Design the rear cover of a servo motor, which protects an encoder 37 mm across and 28 mm high and lets its lead out. It mates with an end plate, 60 mm square with notched corners, by a 54 mm spigot 5.2 mm long with an O-ring 54.5 mm across, which its groove stretches to 54.7. From that joint, M3 screws pass at (-16.8, 26.8), seen from the rear, and by quarter turns; other M3 heads, 3 mm high, stand on the plate in the mirrored places. The 6 mm lead runs forward, 38 mm above the axis, and leaves 9.5 mm behind the joint. It wears a rubber bush 8.6 mm across and 3 mm long, then a block 12 mm wide and 3.5 long that reaches 4.7 mm below the lead's axis and must withstand 200 N. A 30 x 21 mm lid closes over it, centred at 20 mm, with M2 screws at ±11.3 and ±6.9 mm and a gasket 0.8 mm thick when squeezed. There is 50 mm of length and 50 mm of height over the axis. IP65, 12,000 a year.

The cup and the lead's box are one A380 die casting, with a slide for the box, so there is no joint between them to seal. The cover is 32.5 mm long with a 2.5 mm end wall, which leaves 2 mm over the encoder.

The box is split near the lead's axis: its rim lies at 37.6 mm and holds the lower half of the bush's seat, 8.2 mm across, so that the 8.6 mm rubber is squeezed. Behind that a pocket with 0.2 mm of play traps the block and takes the pull. A 13 x 8.5 mm window leads the cores down to the encoder.

The cover's own screw heads sink 3.2 mm into open rear corners. The other four corners have pockets 4.5 mm deep at the joint, for the heads on the plate. Only the joint, its 54 mm bore with an entry ramp, and the holes are machined.

The model, in FreeCAD:

```python
"""Encoder cover.

z = 0 is the joint with the end plate; z points to the rear, and y up to the lead.
BODY_LENGTH and the sizes that end in _AT count from the motor's mounting face, 119 ahead of the joint.
"""

import math
import FreeCAD as App
import Part
from FreeCAD import Vector

SIDE, BODY_LENGTH = 60, 151.5
NOTCH, NOTCH_R, CORNER_R = 20.2, 4, 2.5  # clears the head of an M5 cap screw
COVER_AT = 119
COVER_LENGTH = BODY_LENGTH - COVER_AT
STOCK, SWEEP_R = 0.5, 45  # machining stock on castings; a radius that clears their corners
COVER_DRAFT = 0.8
REAR_X, REAR_Y = 16.8, 26.8
TIE_SCREWS = [(REAR_X, REAR_Y), (-REAR_Y, REAR_X), (-REAR_X, -REAR_Y), (REAR_Y, -REAR_X)]
COVER_SCREWS = [(-x, y) for x, y in TIE_SCREWS]
M3_CLOSE = 3.2
M2 = 2
TAP_DRILL = {2: 1.6, 2.5: 2.05, 3: 2.5, 5: 4.2}
COVER_HEAD_SINK, TIE_HEAD_POCKET, COVER_HEAD_R = 3.2, 4.5, 3.1
SPIGOT_D = 54
SPIGOT_BORE_DEPTH = 6
RAMP_LENGTH, RAMP_ANGLE = 1.3, 20  # at the bore's mouth, which is 0.25 wider than the stretched O-ring
COVER_END_T = 2.5
GASKET_GAP = 0.8
BUSH_D = 8.6
BUSH_SQUEEZE, BUSH_LENGTH = 0.4, 3
ANCHOR_W = 12
ANCHOR_LENGTH = 3.5
ANCHOR_FOOT = 4.7
ANCHOR_PLAY, POCKET_WALL, CORES_WAY = 0.2, 1.4, 6.4
JACKET_END = BUSH_LENGTH + ANCHOR_LENGTH
POCKET_END = JACKET_END + ANCHOR_PLAY + POCKET_WALL
BOX_AT, BOX_W, BOX_LENGTH, BOX_R = 139, 30, 21, 2
BOX_WALL, BOX_SEAM, BOX_DRAFT = 2.5, 38, 2
BOX_ROOM_W, BOX_BAY, BOX_WINDOW_W, BOX_WINDOW_LENGTH = 16, 6, 13, 8.5
LID_SCREWS = [(x, y) for y in (-6.9, 6.9) for x in (-11.3, 11.3)]
LID_THREAD_DEPTH, LID_DRILL_DEPTH = 5, 6.2
XY = App.Placement()
XZ = App.Placement(Vector(0, 0, 0), App.Rotation(Vector(1, 0, 0), 90))
TOP = App.Placement(Vector(0, 0, 0), App.Rotation(Vector(-1, 0, 0), Vector(0, 0, 1), Vector(0, 1, 0)))  # looks down on a housing; its y runs to the rear


def offset(plane, distance):
    """The plane, moved along its normal."""
    return plane * App.Placement(Vector(0, 0, distance), App.Rotation())


def outline(corners, plane=XY):
    """A closed figure through corners (x, y), or (x, y, radius) where they are rounded."""
    points = [Vector(c[0], c[1], 0) for c in corners]
    count = len(points)
    bends = []
    for i, corner in enumerate(corners):
        p = points[i]
        if len(corner) == 2:
            bends.append([p])
            continue
        r = corner[2]
        back = (points[i - 1] - p).normalize()
        ahead = (points[(i + 1) % count] - p).normalize()
        half = back.getAngle(ahead) / 2
        inward = (back + ahead).normalize()
        reach = r / math.tan(half)
        bends.append([p + back * reach, p + inward * (r / math.sin(half) - r), p + ahead * reach])
    bends = [[plane.multVec(p) for p in bend] for bend in bends]
    edges = []
    for i, bend in enumerate(bends):
        if len(bend) == 3:
            edges.append(Part.Arc(*bend).toShape())
        edges.append(Part.LineSegment(bend[-1], bends[(i + 1) % count][0]).toShape())
    return Part.Wire(edges)


def inset(corners, distance):
    """The corners of a figure, given counter-clockwise, after its sides move inward."""
    points = [Vector(c[0], c[1], 0) for c in corners]
    moved = []
    for i, corner in enumerate(corners):
        a = (points[i] - points[i - 1]).normalize()
        b = (points[(i + 1) % len(points)] - points[i]).normalize()
        p = points[i] + Vector(-a.y - b.y, a.x + b.x, 0) * (distance / (1 + a.dot(b)))
        convex = a.cross(b).z > 0
        moved.append((p.x, p.y, *[r - distance if convex else r + distance for r in corner[2:]]))
    return moved


def tapered(corners, plane, amount, taper):
    """A prism that narrows by the taper on its way from the plane."""
    end = inset(corners, abs(amount) * math.tan(math.radians(taper)))
    return Part.makeLoft([outline(corners, plane), outline(end, offset(plane, amount))], True, True)


def rectangle(x, y, width, length, *radius):
    """The corners of a rectangle about (x, y)."""
    return [(x + i * width / 2, y + j * length / 2, *radius) for i, j in ((-1, -1), (1, -1), (1, 1), (-1, 1))]


def revolved(corners):
    """A half section of (radius, z), revolved about z."""
    return Part.Face(outline(corners, XZ)).revolve(Vector(0, 0, 0), Vector(0, 0, 1), 360)


def tapped_hole(thread, thread_depth, drill_depth):
    """A blind hole down from z = 0, with its drill point, and its thread at the major diameter."""
    d = TAP_DRILL[thread]
    mouth = [(thread / 2, 0), (thread / 2, -thread_depth), (d / 2, -thread_depth)]
    return revolved([(0, 0), *mouth, (d / 2, -drill_depth), (0, -drill_depth - 0.3 * d)])


def body_corners():
    """The body's cross section."""
    corner = [(SIDE / 2, NOTCH, CORNER_R), (NOTCH, NOTCH, NOTCH_R), (NOTCH, SIDE / 2, CORNER_R)]
    return [(c * x - s * y, s * x + c * y, r) for c, s in ((1, 0), (0, 1), (-1, 0), (0, -1)) for x, y, r in corner]


def drafted_body(start, end, angle):
    """A cast length of the body, which is full size at its start."""
    return tapered(body_corners(), offset(XY, start), end - start, angle)


def spigot_bore_contour(d, mouth, floor):
    """From the mouth of a bore, down the ramp that squeezes the O-ring, to its floor."""
    way = math.copysign(1, floor - mouth)
    return [(d / 2 + RAMP_LENGTH * math.tan(math.radians(RAMP_ANGLE)), mouth), (d / 2, mouth + way * RAMP_LENGTH), (d / 2, floor)]


def bore_cut(contour):
    return revolved([(0, contour[0][1]), *contour, (0, contour[-1][1])])


COVER_MOUTH = spigot_bore_contour(SPIGOT_D, 0, SPIGOT_BORE_DEPTH)
BOX_Y, BOX_TOP, BOX_FLOOR = BOX_AT - COVER_AT, BOX_SEAM - GASKET_GAP / 2, SIDE / 2 - 0.5


def cover_room():
    r, depth = SPIGOT_D / 2, COVER_LENGTH - COVER_END_T
    return revolved([(0, -STOCK), (r - 0.3, -STOCK), (r - 1.2, depth, 1.5), (0, depth)])


def cover_notches(screws, floor, way):
    """Room for four screw heads in the cover's corners, from their floor toward that end."""
    notches = []
    for x, y in screws:
        corners = rectangle(x + math.copysign(10 - COVER_HEAD_R, x), y + math.copysign(10 - COVER_HEAD_R, y), 20, 20, COVER_HEAD_R)
        notches.append(tapered(corners, offset(XY, floor), way * (TIE_HEAD_POCKET + STOCK), -3))
    return Part.makeCompound(notches)


def anchor_pocket():
    """In plan, from the outlet's front."""
    margin = 2 * ANCHOR_PLAY
    return rectangle(0, BUSH_LENGTH + ANCHOR_LENGTH / 2, ANCHOR_W + margin, ANCHOR_LENGTH + margin)


def box_room():
    """The inside of the outlet box: half the bush's seat, the anchor's pocket, the cores' way and the window into the cover."""
    front = BOX_Y - BOX_LENGTH / 2
    rim = App.Placement(Vector(0, BOX_TOP, front), TOP.Rotation)
    depth, length = BOX_FLOOR - BOX_TOP, BOX_LENGTH - BOX_WALL - POCKET_END
    room_x, bay_x = BOX_ROOM_W / 2, BOX_W / 2 - BOX_WALL
    bay_end, room_end = POCKET_END + BOX_BAY, POCKET_END + length
    plan = [
        (-bay_x, POCKET_END, 1.5), (bay_x, POCKET_END, 1.5), (bay_x, bay_end, 1.5), (room_x, bay_end),
        (room_x, room_end, 1.5), (-room_x, room_end, 1.5), (-room_x, bay_end), (-bay_x, bay_end, 1.5),
    ]
    room = tapered(plan, rim, depth, 3.5)
    window = tapered(rectangle(0, POCKET_END + length / 2, BOX_WINDOW_W, BOX_WINDOW_LENGTH, 1.5), offset(rim, depth), -6, 3.5)
    pocket = tapered(anchor_pocket(), rim, -ANCHOR_FOOT, BOX_DRAFT)
    seat_length = BUSH_LENGTH + JACKET_END
    seat = Part.makeCylinder((BUSH_D - BUSH_SQUEEZE) / 2, seat_length, Vector(0, BOX_SEAM, front - seat_length / 2))
    cores_way = Part.makeCylinder(CORES_WAY / 2, POCKET_END + 1, Vector(0, BOX_SEAM, front))
    return room.multiFuse([window, pocket, seat, cores_way]).removeSplitter()


def cover_envelope():
    body = drafted_body(-STOCK, COVER_LENGTH, COVER_DRAFT)
    body = body.makeFillet(1.2, [e for e in body.Edges if e.CenterOfMass.z > COVER_LENGTH - 0.01])
    box = tapered(rectangle(0, BOX_Y, BOX_W, BOX_LENGTH, BOX_R), offset(TOP, BOX_TOP), BOX_FLOOR - 1 - BOX_TOP, -BOX_DRAFT)
    return body.fuse(box).removeSplitter()


def cover_casting():
    casting = cover_envelope()
    for room in (cover_room(), box_room(), cover_notches(TIE_SCREWS, TIE_HEAD_POCKET, -1), cover_notches(COVER_SCREWS, COVER_LENGTH - COVER_HEAD_SINK, 1)):
        casting = casting.cut(room)
    return casting


cover = cover_casting()
cover = cover.cut(Part.makeCylinder(SWEEP_R, 1, Vector(0, 0, -1)))
cover = cover.cut(bore_cut(COVER_MOUTH))
for x, y in COVER_SCREWS:
    cover = cover.cut(Part.makeCylinder(M3_CLOSE / 2, COVER_LENGTH + 2, Vector(x, y, -1)))
for x, y in LID_SCREWS:
    place = TOP * App.Placement(Vector(x, BOX_Y + y, BOX_TOP), App.Rotation())
    cover = cover.cut(tapped_hole(M2, LID_THREAD_DEPTH, LID_DRILL_DEPTH).transformed(place.toMatrix()))

result = cover.removeSplitter()
Part.show(result)
```
